A hand-pushed carriage runs on 35 mm round rails in four linear bearing housings. At each end of the stroke, all four housings reach the flat faces of the rail supports together. Something must soften that stop, and also keep abrasive graphite dust from the bearing's own seal.

- Moving mass: 65 kg, arriving at up to 0.3 m/s.
- The housing's mouth is 52 in diameter and 3 deep, down to a circlip with a bore of 46.
- The support's face is 58 wide, with the rail through it, and covers the whole mouth.
- Metal must not meet metal.
- It must not drag on the rail, which is lightly oiled.
- Both ends of every housing need one: 240 a year.

A plain rubber ring round the rail does both jobs. It is nitrile because the rail is oiled. It is cut from 8 mm sheet, which needs no mould for 240 a year.

The outside is 52, to fill the housing's mouth, where it is glued. The bore is 35.4, so it stands 0.2 off the rail all round: close enough to hold back coarse dust, with no rubbing. Of the 8 mm, 3 sit in the mouth and 5 stand out.

The carriage brings 65 x 0.3²/2 = 2.9 J, or 0.73 J for each of four rings. The circlip backs only the outer 3 mm of the ring's width, some 460 mm² of rubber. With that alone and a modulus of about 5 MPa, the stiffness is some 290 N/mm, and the ring gives by 2.2 mm. That leaves over 2.5 mm before the housing could touch.

CAD program (FreeCAD, mm):

```python
"""Buffer ring."""

import FreeCAD as App
import Part
from FreeCAD import Vector

RAIL_D = 35
BUSH_D = 52
BUFFER_T = 8  # a rubber ring in each mouth of a bush housing: end buffer, and dust shield for the bush's own seal


def tube(bore, outside, length):
    """A ring on Z."""
    return Part.makeCylinder(outside / 2, length).cut(Part.makeCylinder(bore / 2, length))


def make_buffer_ring():
    return tube(RAIL_D + 0.4, BUSH_D, BUFFER_T)


result = make_buffer_ring()
Part.show(result)
```
